This part links the piston of a 200 mm air cylinder to the eye that pulls a lifting arm's tail, with up to 21.5 kN and always in tension. It slides through a 30.02 mm dry bush, a lip seal and a wiper. Take the piston's rod-side face as datum. Behind it are a 12 mm web with a 20.2 mm hole and a locking nut M20 x 1.5, 24 mm high, in a piston 40 mm thick. The eye's flat end lies 571 mm in front, tapped M20 x 1.5 and 34 mm deep, with its pin 62 mm further on. At the shortest stroke that pin is 131 mm from the wiper. 150 a year, in dusty halls.

Seal and bush ask for a smooth, hard, round surface, so I take bright C45 bar, turn and thread its ends, hard chrome it and grind it to 29.96 mm.

At the piston the rod steps down to an M20 x 1.5 tail 38 mm long. That passes the 12 mm web and the 24 mm nut and ends inside the piston. The nut draws the shoulder square onto the web and takes the pull.

At the eye the stepped end is 30 mm long, a 4 mm relief of 17.7 mm and 26 mm of thread, so that the shoulder seats on the eye's flat end. The relief is the weakest section: 21,500 / 246 mm² = 87 MPa.

Two flats, 27 mm across and 14 mm long, hold a spanner while the eye is tightened. They lie right behind the eye and stay 55 mm clear of the wiper at the shortest stroke.

The model, in build123d:

```python
"""Lift piston rod. z = 0 is the shoulder on the piston."""

from collections import namedtuple
from build123d import *

G38 = 16.66
PIN_PLAY = 0.04
AirCylinder = namedtuple("AirCylinder", "bore barrel plate rim tie tie_at port reach seal_root seal_w cushion")
LIFT_CYLINDER = AirCylinder(200, 520, 12, 24, 12, 80, G38, 633, 180, 15, 0)
ROD_D = 30
ROD_THREAD = 30
ROD_TAIL = 38
ROD_FLATS = 27
ROD_FLATS_L = 14
EYE_L = 62


def turned(*corners, fillets=()):
    """Half the section of a round piece: corners (diameter, z), or (diameter, z, chamfer); fillets (diameter, z, radius)."""
    with BuildSketch(Plane.XZ) as sketch:
        Polygon(*[(c[0] / 2, c[1]) for c in corners], align=None)
        for d, z, size in (c for c in corners if len(c) > 2):
            chamfer(sketch.vertices().sort_by_distance((d / 2, z, 0))[0], size)
        for d, z, radius in fillets:
            fillet(sketch.vertices().sort_by_distance((d / 2, z, 0))[0], radius)
    return sketch.sketch


def block(x, y, z, mode=Mode.ADD):
    """A box from (low, high) along each axis."""
    with Locations((x[0], y[0], z[0])):
        Box(x[1] - x[0], y[1] - y[0], z[1] - z[0], align=Align.MIN, mode=mode)


def shaft_flats(across, z, count):
    """On a shaft, the first facing +x."""
    with PolarLocations(0, count):
        block((across / 2, across), (-across, across), z, Mode.SUBTRACT)


c = LIFT_CYLINDER

length = c.reach - EYE_L
with BuildPart() as rod:
    revolve(turned((0, -ROD_TAIL), (20, -ROD_TAIL, 1.2), (20, 0), (ROD_D - PIN_PLAY, 0, 0.5), (ROD_D - PIN_PLAY, length, 1.5), (17.7, length), (17.7, length + 4), (20, length + 4),
                   (20, length + ROD_THREAD, 1.2), (0, length + ROD_THREAD)))
    shaft_flats(ROD_FLATS, (length - ROD_FLATS_L, length), 2)

result = rod.part
```
